- Bottom of a welded hydraulic oil tank that holds up to 20 litres.
- The tank's walls measure 224 × 250 mm outside and stand on this piece.
- It lies flat on a 12 mm steel deck and holds the tank down on it with four M8 screws. The deck's threads are at (±45, ±139) mm from the tank's centre, beyond the two 224 mm long sides, which are 250 mm apart over their outer faces.
- A drain socket with a 38 mm spigot is welded in at the centre, from below. It hangs through a 60 mm hole in the deck.
- The tank breathes, so pressure is slight. It must stay oil-tight.
- One per machine, 20 a year.

Since the deck supports it everywhere but over the drain hole, the floor hardly bends. Its 5 mm thickness is there for sound welds and stiff fixing ears. S235 is enough and welds without trouble.

The plate is 234 × 300 mm. Along the 224 mm direction it stands out 5 mm at each end, just enough for an outside fillet weld that can be checked for leaks. Along the other it stands out 25 mm, which makes the fixing flanges. The screws sit 14 mm outside the wall, so a 13 mm head still leaves 7.5 mm for the weld.

The four holes are 9 mm. The centre hole is 38.3 mm, a slip fit for the socket's spigot. Corners are rounded to 8 mm.

One laser cut gives the whole piece. There is nothing to bend or tap.

The model, in CadQuery:

```python
"""Tank floor."""

import cadquery as cq

WELD_PLAY = 0.3  # a boss or spigot in its cut hole
CLEAR = {3: 3.4, 4: 4.5, 5: 5.5, 6: 6.6, 8: 9, 10: 11, 12: 13.5}
TANK_SIZE = (224, 250, 375)
TANK_FLOOR_T = 5
SOCKET_SPIGOT = 38
TANK_SCREWS = [(x, y) for x in (-45, 45) for y in (-139, 139)]


floor = (
    cq.Workplane("XY")
    .rect(TANK_SIZE[0] + 10, TANK_SIZE[1] + 50)
    .extrude(TANK_FLOOR_T)
    .edges("|Z")
    .fillet(8)
)
holes = (
    cq.Workplane("XY")
    .pushPoints(TANK_SCREWS)
    .circle(CLEAR[8] / 2)
    .extrude(TANK_FLOOR_T)
)
spigot_hole = (
    cq.Workplane("XY")
    .circle((SOCKET_SPIGOT + WELD_PLAY) / 2)
    .extrude(TANK_FLOOR_T)
)

result = floor.cut(holes).cut(spigot_hole)
```
